The stem is the vertical pin on which a caster fork swivels. Each robot has four, so eight a year.

Datum: the underside of the lower bearing, z up.
- Two 6001 bearings (bore 12, inner ring 17.1 mm outside) stand at z 0 to 8 and z 40 to 48, with a loose spacer between their inner rings.
- On top come a washer 6 mm thick and an M10 lock nut 11.4 mm high. A cap closes the housing at z 70.
- The fork is 5 mm steel plate with a 12.2 mm hole; its top lies at z -8.
- The floor is at z -205, and the wheel trails 30 mm.

Worst case, one caster takes 720 N upward and 216 N sideways at the floor. The fork must not drop out when the robot is lifted, nor work loose. The housing keeps most of the wet out.

Bending where the journal enters the lower bearing decides the material. The side force gives 216 x 205 = 44 N m and the trail 720 x 30 = 22 N m, together 49 N m. The bearing's bore fixes the diameter at 12 mm, so the stress is about 290 MPa. S235 would yield. I use 42CrMo4, turned from bar, and accept that its weld to the fork needs preheating.

The 17 mm collar carries the lower inner ring and stays just inside its 17.1 mm, so it cannot rub the outer ring. It is 8 mm high, which sets the fork's level. Below it a 12 mm spigot, 5 mm long, locates the fork and ends flush with the plate for welding.

The journal runs to z 46, just short of the upper ring's top, so that the nut clamps rings and spacer and never the shoulder. From there M10 thread runs up to z 68: the nut is filled, and the cap stays clear.

CAD program (FreeCAD, mm):

```python
"""Caster stem. Its collar's top is the origin; M10 at the upper end."""

import FreeCAD as App
import Part
from FreeCAD import Vector

BEARINGS = {"608": (8, 22, 7, 12.5), "6001": (12, 28, 8, 17.1), "6002": (15, 32, 9, 20.4), "6804": (20, 32, 7, 23.8)}  # bore, outside, width, inner ring
FORK_T = 5
STEM_COLLAR = 8
STEM_L = 68
STEM_THREAD = 21

d, race = BEARINGS["6001"][0], 17
stem = Part.makeCylinder(d / 2, FORK_T, Vector(0, 0, -STEM_COLLAR - FORK_T)).multiFuse([
    Part.makeCylinder(race / 2, STEM_COLLAR, Vector(0, 0, -STEM_COLLAR)),
    Part.makeCylinder(d / 2, STEM_L - STEM_THREAD - 1),
    Part.makeCone(d / 2, 5, 1, Vector(0, 0, STEM_L - STEM_THREAD - 1)),
    Part.makeCylinder(5, STEM_THREAD - 1, Vector(0, 0, STEM_L - STEM_THREAD)),
    Part.makeCone(5, 4, 1, Vector(0, 0, STEM_L - 1)),
])

result = stem.removeSplitter()
Part.show(result)
```
